At the tail of a robotic mower one piece serves as the carrying point and holds the two charging contacts; 2,000 are needed a year. Heights are over the ground, x from the rear axle to the tail.

It hangs under the housing's floor at z 183, on two 4.2 mm screws from below at x 134, y ±48, and reaches round the housing's end, which lies at x 149 to 156 in a notch 134 mm wide. The contacts are strips of 68 × 12 × 1.5 mm that must stand upright at x 173, centred at z 169 and 192, each with M3 studs at y ±22 whose nuts are tightened from the front. Two wires enter the housing at x 131, y 0 through a 10 mm hole; its seal has a 13 mm flange that stands 1.5 mm below the floor. A separate liner closes the piece from below and forms the finger recess. Lifting pushes up with 175 N. Sun and rain reach it.

Sun and rain suggest ASA, injection moulded as a shell that is open at the foot, with 3 mm walls and 1° draft. It is 130 mm wide and runs from z 160 to 205, so that both contacts find room on one face.

Draft would tip the contacts, so a slide forms a truly upright seat at x 173. The wall behind it is still 2.2 to 2.6 mm thick at the studs, which pass through 3.4 mm holes. In the walls toward the housing, tapered holes in line with the studs, 10.9 mm wide for the lower pair and 10.2 mm for the upper, let a nut driver through; without them no driver could get square onto the nuts.

The shell's ceiling lies flat against the housing's floor. Lifting therefore presses it upward into that floor, and the two screws need not carry the 175 N. A 14 mm hole in the ceiling clears the wires' seal.

The model, in CadQuery:

```python
"""Tail grip."""

import math
import cadquery as cq

DRAFT = 1.0
WALL = 3.0
COVE = WALL / 2
SMALL_COVE = 1.0
BIG_CLEAR = 4.6
TRAY_FLOOR = 183.0
REAR_PLAN = [(-48, 43, 20), (-63, 96, 30), (-63, 139, 8), (132, 139, 9), (151, 104, 150), (164, 68, 6), (149, 67, 3), (158.5, 0, 250)]
GRIP_SCREWS = [(134, 48), (134, -48)]
CHARGE_LEAD = (131, 0)
GROMMET_HOLE = 10.0
GRIP_PLAN = [(120, 65, 6), (163, 65, 4), (168.5, 42, 2), (174, 41, 3)]
GRIP_FOOT, GRIP_TOP, GRIP_FACE = 160.0, 205.0, 173.0
CONTACT_Z = (169.0, 192.0)
CONTACT_STUD = 22.0
CONTACT_ACCESS = 10.0
UP = cq.Vector(0, 0, 1)
SIDES = (-1, 1)  # left, right


def tan(degrees):
    return math.tan(math.radians(degrees))


def both(half):
    """A whole plan from the corners of its right half."""
    return half + [(x, -y, r) for x, y, r in half[::-1] if y]


def outline(plan, inset=0.0, z=0.0, least=0.8):
    """Straights and arcs through the corners (x, y, radius) of a plan, set in by inset; no radius falls under least."""
    points = [cq.Vector(x, y, z) for x, y, _ in plan]
    hand = math.copysign(1, sum(a.x * b.y - b.x * a.y for a, b in zip(points, points[1:] + points[:1])))
    arcs = []
    for k, corner in enumerate(points):
        come, go = (corner - points[k - 1]).normalized(), (points[(k + 1) % len(points)] - corner).normalized()
        turn = math.atan2(come.cross(go).z, come.dot(go))
        corner = corner + UP.cross(come + go).normalized() * (hand * inset / math.cos(turn / 2))
        radius = max(plan[k][2] - inset * hand * math.copysign(1, turn), least)
        run = radius * abs(math.tan(turn / 2))
        arcs.append((corner - come * run, corner + (go - come).normalized() * (radius * (1 / math.cos(turn / 2) - 1)), corner + go * run))
    edges = []
    for arc, following in zip(arcs, arcs[1:] + arcs[:1]):
        edges.append(cq.Edge.makeThreePointArc(*arc))
        if (following[0] - arc[2]).Length > 1e-6:
            edges.append(cq.Edge.makeLine(arc[2], following[0]))
    return cq.Wire.assembleEdges(edges)


def drafted(plan, z0, z1, inset=0.0, draft=DRAFT, least=0.8):
    """A plan drawn from z0 to z1, narrowing on its way by the draft."""
    foot = outline(plan, inset, z0, least)
    head = outline(plan, inset + abs(z1 - z0) * tan(draft), z1, least)
    return cq.Workplane(obj=cq.Solid.makeLoft([foot, head], True))


def round_top(body, radius):
    """The body with the rim of its curved top rounded."""
    tops = [f for f in body.faces().vals() if f.normalAt().normalized().z > 0.3]
    rim = [e for f in tops for e in f.Edges() if sum(any(e.isSame(o) for o in g.Edges()) for g in tops) == 1]
    return body.newObject(rim).fillet(radius)


def grip_body(inset=0.0):
    bar = drafted(both(GRIP_PLAN), GRIP_FOOT, GRIP_TOP - inset, inset, least=SMALL_COVE + 0.2)
    if not inset:
        bar = bar.faces(">Z").edges().fillet(2)
    tub = drafted(both(REAR_PLAN), TRAY_FLOOR - inset, GRIP_TOP + 1, -0.3 - inset, -DRAFT)
    return bar.cut(tub.faces("<Z").edges().fillet(COVE + inset))


def contact_stud_cores():
    return (
        cq.Workplane("YZ", origin=(GRIP_FACE + 1, 0, 0))
        .pushPoints([(s * CONTACT_STUD, z) for s in SIDES for z in CONTACT_Z])
        .circle(3.4 / 2)
        .extrude(-5)
    )


def contact_access_cores(z, reach):
    """The front slide's pins, through the walls that face the housing."""
    return (
        cq.Workplane("YZ", origin=(GRIP_PLAN[0][0] - 5, 0, 0))
        .pushPoints([(s * CONTACT_STUD, z) for s in SIDES])
        .circle((CONTACT_ACCESS + 1) / 2)
        .extrude(reach, taper=0.5)
    )


# upright seat of the contacts
seat = cq.Workplane("XY").box(5, 100, GRIP_TOP - GRIP_FOOT, centered=(False, True, False)).translate((GRIP_FACE, 0, GRIP_FOOT))

tray_floor = cq.Workplane("XY", origin=(0, 0, TRAY_FLOOR))
screw_holes = tray_floor.pushPoints(GRIP_SCREWS).circle(BIG_CLEAR / 2).extrude(-WALL)
lead_hole = tray_floor.pushPoints([CHARGE_LEAD]).circle((GROMMET_HOLE + 4) / 2).extrude(-WALL)

grip = grip_body().cut(round_top(grip_body(WALL), SMALL_COVE)).cut(seat).cut(contact_stud_cores())
for z, reach in zip(CONTACT_Z, (10, 48)):
    grip = grip.cut(contact_access_cores(z, reach))
grip = grip.cut(screw_holes).cut(lead_hole)

result = grip
```
